- Turns a robot's upper arm through a drive rod. Travel 140°; 1,000 a year.
- Datum: the shoulder axis, with z toward the reducer and 0° toward the rod pin.
- Reducer: output face z 131, pilot 240, twelve M16 at radius 98, 11° and 33° either side of 60°, 180° and 300°. Oil must not pass.
- Its 280 case begins at z 145; a wall stands at z 190.
- Support journal: 60.04 shank, 50 long, its collar against z -80.
- Rod pin: 400 out, 40 across, z -66 to 66, head 70 x 6 on the +z side. The rod's eye, 110 across, needs 56 between faces.
- The lever swings past another wall at z -38.
- Gauge pin: 12 across, from a seat in the robot's frame into the lever's -z face when the axis stands at zero; 200 out toward the rod pin and 45 toward 90°.
- Two end buffers 63 across, with M10 x 15 studs, back to back at radius 175, 85°, z 154.
- Torque 6,490 N m peak; rod force 38 kN; buffer blow 108 kN.

Disc, lever, fork and stop nose point in different directions and all carry load, so the crank is one ductile iron casting. Cutting it from solid would waste most of the block.

A disc 270 mm across and 38 mm thick meets the reducer. Its threads are blind and lie between two O-ring grooves, so oil stays in. A hub of 132 mm joins disc, lever and journal seat; a ring core forms the space under the disc.

The lever is 54 mm thick and clears the wall at z -38 by 11 mm. At the end it widens into a fork, 132 mm over its faces, which holds the rod pin on both sides. Raised pads inside set the 56 mm gap.

The buffers' nose starts at radius 147 and ends at z 186, so it clears the reducer's case by 7 mm and the wall by 4. A broad web ties it to the disc.

The part in CadQuery (millimetres):

```python
"""Crank."""

import math
import cadquery as cq

CRANK = 400
DRAFT = 1.5
STOCK = 3  # on cast faces that are machined
PRINT = 25  # length of a core print
LEAD_IN = 0.8
FIXTURE_HOLE = 8  # for the screws that hold a casting on the fixture plate
GAUGE_PIN = 12  # the calibration seats, in which a ground pin finds the zero of an axis
PITCH = {8: 1.25, 10: 1.5, 16: 2}
CORD, CORD_GROOVE = 3, (3.8, 2.3)  # O-rings, ISO 3601 face grooves
ROD_PIN_D = 40
CRANK_BEARING_D = 60


def polar(r, angle, at=(0, 0)):
    return (at[0] + r * math.cos(math.radians(angle)), at[1] + r * math.sin(math.radians(angle)))


def corners(points):
    """Wheels for the corners (x, y, radius) of an anticlockwise polygon."""
    wheels = []
    for before, (x, y, r), after in zip(points[-1:] + points, points, points[1:] + points[:1]):
        a, b = ((cq.Vector(*p[:2]) - cq.Vector(x, y)).normalized() for p in (before, after))
        centre = cq.Vector(x, y) + (a + b) * (r / abs(a.cross(b).z))
        wheels.append((centre.x, centre.y, math.copysign(r, -a.cross(b).z)))
    return wheels


def oblong(x0, x1, y0, y1, r):
    return corners([(x0, y0, r), (x1, y0, r), (x1, y1, r), (x0, y1, r)])


def belt(wheels, inset=0.0, z=0.0):
    """Lines and arcs anticlockwise round wheels (x, y, radius); a negative radius is a hollow."""
    wheels, runs, edges = [(cq.Vector(x, y, z), r - inset) for x, y, r in wheels], [], []
    for (a, ra), (b, rb) in zip(wheels, wheels[1:] + wheels[:1]):
        turn = math.atan2((b - a).y, (b - a).x) - math.acos((ra - rb) / (b - a).Length)
        out = cq.Vector(math.cos(turn), math.sin(turn), 0)
        runs.append((a + out * ra, b + out * rb))
    for (p, q), (following, _) in zip(runs, runs[1:] + runs[:1]):
        edges.append(cq.Edge.makeLine(p, q))
        if (following - q).Length > 1e-6:
            edges.append(cq.Edge.makeTangentArc(q, q - p, following))
    return cq.Wire.assembleEdges(edges)


def taper(height, draft=DRAFT):
    return abs(height) * math.tan(math.radians(draft))


def slab(wheels, z0, z1, edge, parting=None):
    """A cast plate that is widest at its parting (z0 if none is given), with rounded far edges."""
    parting = z0 if parting is None else parting
    sections = [belt(wheels, taper(z - parting), z) for z in sorted({z0, parting, z1})]
    solid = cq.Workplane(obj=cq.Solid.makeLoft(sections, True))
    return solid.faces(">Z" if parting == z0 else "<Z or >Z").edges().fillet(edge)


def spun(points, at=(0, 0), level=0, way=1):
    """A solid of revolution through (radius, z), about an upright axis; z counts from the level, up or down."""
    return (
        cq.Workplane("XZ")
        .polyline([(r, level + way * z) for r, z in points])
        .close()
        .revolve(360, (0, 0), (0, 1))
        .rotate((0, 0, 0), (0, 0, 1), 7)
        .translate((*at, 0))
    )


def boss(at, d, z0, z1, parting=None):
    parting = z0 if parting is None else parting
    levels = sorted({z0, parting, z1})
    return spun([(0, levels[0]), *[(d / 2 - taper(z - parting), z) for z in levels], (0, levels[-1])], at)


def hole_core(at, d, z0, z1):
    """The core for a bore of d between two machined faces, with a print at each end."""
    r, low, high = d / 2 - STOCK, z0 - STOCK + 1, z1 + STOCK - 1
    return spun([(0, low - PRINT), (r - 2, low - PRINT), (r, low), (r, high), (r - 2, high + PRINT), (0, high + PRINT)], at)


def ring(r, z):
    """Selects the edges at this height that lie within r of the main axis."""
    return cq.selectors.BoxSelector((-r, -r, z - 1), (r, r, z + 1), boundingbox=True)


def disc(at, d, z0, z1):
    return cq.Workplane(origin=(*at, z0)).circle(d / 2).extrude(z1 - z0)


POINT = math.tan(math.radians(31))


def drill(d, depth):
    return [(0, -depth - d / 2 * POINT), (d / 2, -depth), (d / 2, 1), (0, 1)]


def tap(d, depth, drilled=None):
    """Outline of a tapped hole, with its drilled end."""
    pitch = PITCH[d]
    core, drilled = round(d - pitch + 0.01, 1) / 2, drilled or depth + 3 * pitch
    return [(0, -drilled - core * POINT), (core, -drilled), (core, -depth), (d / 2, -depth), (d / 2, 1), (0, 1)]


def bore(d, depth):
    r = d / 2
    return [(0, -depth), (r, -depth), (r, -LEAD_IN), (r + LEAD_IN + 0.2, 0.2), (0, 0.2)]


# the shoulder reducer
CARRIER, FLANGE_Z, OUT_BOLT = 240, 119, 16
OUT_POINTS = [polar(98, 120 * k + 60 + a) for k in range(3) for a in (-33, -11, 11, 33)]
OUTPUT_O_RINGS = (136, 224)

CHEEK_OUT = 250
NOSE_R, NOSE_HALF, NOSE_Z, NOSE_ROOT, NOSE_WEB, NOSE_ANGLE = (147, 210), 27, (84, 186), 85, 120, 85
BUFFER_R, BUFFER_Z, BUFFER_STUD = 175, 154, (10, 15)
NOSE_FLANK = NOSE_HALF - taper(BUFFER_Z - NOSE_Z[0])
SHOULDER_GAUGE = (200, 45)  # x and y of the gauge pin's seat; at zero it faces a seat in the robot's frame
OUTPUT_Z = CHEEK_OUT - FLANGE_Z  # the shoulder reducers' output faces
OUTPUT_PILOT, OUTPUT_TAPS = 5, (23.2, 26.4)  # tapped and drilled blind, so that no oil passes

# the forks that hold the drive rod
CLEVIS_D, CLEVIS_OUT, CLEVIS_GAP, CLEVIS_PAD, CLEVIS_PAD_D = 116, 66, 32, 28, 54
CLEVIS_HEAD, CLEVIS_SINK, CLEVIS_KEEPER = 70, 6, 44
CRANK_LEVER = [(0, 0, 84), (238, -205, -205), (CRANK, 0, 52), (285, 38, 62)]
CRANK_FORK, CRANK_WINDOW = [(CRANK, 0, CLEVIS_D / 2), (280, 50, 54), (290, 8, 32)], (282, 50, 62)
CRANK_HALF, CRANK_HUB, CRANK_DISC, CRANK_END, DISC_BACK = 27, 132, 270, -80, 98
JOURNAL_DEPTH = 50
CRANK_KEEPER = 125
ROD = (CRANK, 0)
DISC_FACE = OUTPUT_Z + OUTPUT_PILOT


def nose():
    """The nose, on a web and a stem that grow out of the reducer's disc."""
    half, root = NOSE_HALF, NOSE_ROOT
    web = corners([(40, -root, 10), (100, -root, 20), (175, 3 - half, 6), (175, half - 3, 6), (100, root, 20), (40, root, 10)])
    return (
        slab(web, NOSE_Z[0], NOSE_WEB, 3)
        .union(slab(oblong(100, BUFFER_R, 2 - half, half - 2, 5), NOSE_Z[0], DISC_FACE - 2, 3))
        .union(slab(oblong(*NOSE_R, -half, half, 5), *NOSE_Z, 2))
        .rotate((0, 0, 0), (0, 0, 1), NOSE_ANGLE)
    )


def buffer_taps():
    """Square to the nose's drafted flanks."""
    return [
        spun(tap(BUFFER_STUD[0], BUFFER_STUD[1] + 1))
        .rotate((0, 0, 0), (1, 0, 0), k * (DRAFT - 90))
        .translate((BUFFER_R, k * NOSE_FLANK, BUFFER_Z))
        .rotate((0, 0, 0), (0, 0, 1), NOSE_ANGLE)
        for k in (1, -1)
    ]


def crank_skin():
    crank = slab(CRANK_LEVER, -CRANK_HALF, CRANK_HALF, 8, 0)
    crank = crank.union(boss((0, 0), CRANK_HUB, CRANK_END - STOCK, DISC_BACK + 4, 0))
    crank = crank.edges(ring(70, CRANK_HALF) + ring(70, -CRANK_HALF)).fillet(6)
    crank = crank.union(boss((0, 0), CRANK_DISC, DISC_BACK, DISC_FACE + STOCK))
    crank = crank.edges(ring(70, DISC_BACK)).fillet(12)
    crank = crank.union(nose()).union(slab(CRANK_FORK, 3 - CLEVIS_OUT, CLEVIS_OUT - 3, 8, 0))
    for way in (1, -1):
        crank = crank.union(boss(ROD, CLEVIS_D - 8, way * (CLEVIS_OUT - 14), way * (CLEVIS_OUT + STOCK)))
    return crank


def crank_cores():
    gap = [(270, -90, 10), (CRANK + 90, -90, 10), (CRANK + 90, 120, 10), (350, 120, 10), (328, 20, 30), (270, -10, 10)]
    core = slab(corners(gap), -CLEVIS_GAP, CLEVIS_GAP, 6, 0)
    pad = [(0, CLEVIS_PAD - 2), (CLEVIS_PAD_D / 2 - 4, CLEVIS_PAD - 2), (CLEVIS_PAD_D / 2 + 10, CLEVIS_GAP + 1), (0, CLEVIS_GAP + 1)]  # its slope leads the rod in
    for way in (1, -1):
        core = core.cut(spun(pad, ROD, way=way))
    return [
        core,
        hole_core(ROD, ROD_PIN_D, -CLEVIS_OUT, CLEVIS_OUT),
        hole_core(CRANK_WINDOW[:2], CRANK_WINDOW[2], -CLEVIS_OUT, CLEVIS_OUT),
        hole_core((0, 0), CRANK_BEARING_D, CRANK_END, DISC_FACE),
    ]


def clevis_cuts():
    r, length = ROD_PIN_D / 2, 2 * CLEVIS_OUT - CLEVIS_SINK
    # the rod pin's bore has a lead-in at both ends
    rod_pin = [(0, -length - 0.2), (r + LEAD_IN + 0.2, -length - 0.2), (r, -length + LEAD_IN), *bore(ROD_PIN_D, length)[2:]]
    cuts = []
    for way in (1, -1):
        # fork
        cuts.append(disc(ROD, CLEVIS_D, way * CLEVIS_OUT, way * (CLEVIS_OUT + STOCK + 1)))
        # inner face of the fork
        cuts.append(disc(ROD, CLEVIS_PAD_D + 2, way * (CLEVIS_PAD - 5), way * CLEVIS_PAD))
    return [
        *cuts,
        # pin head
        spun(bore(CLEVIS_HEAD + 1, CLEVIS_SINK), ROD, CLEVIS_OUT),
        # rod pin
        spun(rod_pin, ROD, CLEVIS_OUT - CLEVIS_SINK),
        # keeper screw
        spun(tap(8, 17), polar(CLEVIS_KEEPER, CRANK_KEEPER, ROD), CLEVIS_OUT),
    ]


def o_ring_groove(diameter):
    outside = diameter + 2 * CORD
    return (
        cq.Workplane(origin=(0, 0, OUTPUT_Z - CORD_GROOVE[1]))
        .circle(outside / 2)
        .circle(outside / 2 - CORD_GROOVE[0])
        .extrude(CORD_GROOVE[1] + 1)
    )


CRANK_FIXTURE = [
    *[spun(drill(FIXTURE_HOLE, 2 * CRANK_HALF + 2), p, CRANK_HALF) for p in [(156, 12), (150, 66)]],
    *[spun(drill(FIXTURE_HOLE, 36), (346, 56), way * CLEVIS_OUT, way) for way in (1, -1)],
]
CRANK_HOLES = [
    # calibration seat
    spun(drill(GAUGE_PIN, 20), SHOULDER_GAUGE, -CRANK_HALF, -1),
    # end buffer
    *buffer_taps(),
]
CRANK_CUTS = [
    # hub
    disc((0, 0), CRANK_HUB, CRANK_END, CRANK_END - STOCK - 1),
    # journal seat
    spun(bore(CRANK_BEARING_D, JOURNAL_DEPTH + 1), (0, 0), CRANK_END, -1),
    # disc
    disc((0, 0), CRANK_DISC + 2, DISC_FACE, DISC_FACE + STOCK + 1),
    # reducer seat
    spun(bore(CARRIER, OUTPUT_PILOT), (0, 0), DISC_FACE),
    # reducer screws
    *[spun(tap(OUT_BOLT, *OUTPUT_TAPS), p, OUTPUT_Z) for p in OUT_POINTS],
    *[o_ring_groove(diameter) for diameter in OUTPUT_O_RINGS],
    *clevis_cuts(),
]

part = crank_skin()
for tool in crank_cores() + CRANK_FIXTURE + CRANK_CUTS + CRANK_HOLES:
    part = part.cut(tool)

result = part
```
